A steering column needs a target that tells an inductive sensor when the leg has turned past 90°. A hard stop ends the travel at 96°.

The datum is the column's axis, at the sensor's height. The part turns with a 32 mm sleeve. Two spacers with M5 screws, 23 and 35 mm below the datum, hold its back face 24 mm from the axis. At the datum's own height a bolt head stands 5.4 mm proud of the sleeve, under the part. The column stands before a flat plate, 36.5 mm from the axis, and the part swings past it on its way to 90°.

At 90° the part faces the sensor squarely. The sensor's flat face is then 29 mm from the axis, and its 8 mm sensing spot is centred 18.5 mm to one side, the side that swings closer as the leg turns on. It sees steel within 2 mm. It must switch between 90° and the stop, and nothing may touch. Dusty and damp; eight a year.

The sensor needs steel, and the part carries no load, so it is a flat laser-cut flag of 2 mm S235, zinc-plated.

Its thickness puts the front face 26 mm from the axis, 3 mm off the sensor at 90°: not seen. Turning further tilts the flag towards the sensor. At 93° the front face at the sensing spot is 26 / cos 3° + 18.5 × tan 3° = 27 mm from the axis, which leaves 2 mm, and the sensor switches. At 96° the far edge comes to 28.4 mm and still clears by 0.6 mm. On the way there it swings at a radius of √(24² + 26²) = 35.4 mm, and passes the plate with 1.1 mm to spare.

That edge fixes the shape. The flag's head is 30 x 24 mm and reaches 24 mm to the sensor's side, enough to cover the 8 mm spot, but only 6 mm to the other. A stem 12 mm wide runs down to two 5.3 mm holes, so the screws stay below the bolt head. All corners are rounded to 2 mm.

CAD program (build123d, mm):

```python
"""Limit flag, laid flat with y up the column. The origin is level with the datum, but on the flag's face, not on the column's axis."""

from build123d import *

FLAG = (30, 24, 2)
FLAG_STEM = 12
FLAG_SCREWS = (-35, -23)


def outline(points, mode=Mode.ADD):
    """A polygon through points given either way round."""
    area = sum(a[0] * b[1] - a[1] * b[0] for a, b in zip(points, points[1:] + points[:1]))
    Polygon(*(points if area > 0 else points[::-1]), align=None, mode=mode)


(width, height, sheet), stem = FLAG, FLAG_STEM / 2
foot = FLAG_SCREWS[0] - stem
with BuildPart() as flag:
    with BuildSketch() as plan:
        outline([(-stem, foot), (stem, foot), (stem, -height / 2), (width - stem, -height / 2), (width - stem, height / 2), (-stem, height / 2)])
        fillet(plan.vertices(), 2)
        with Locations(*[(0, y) for y in FLAG_SCREWS]):
            Circle(2.65, mode=Mode.SUBTRACT)
    extrude(amount=sheet)

result = flag.part
```
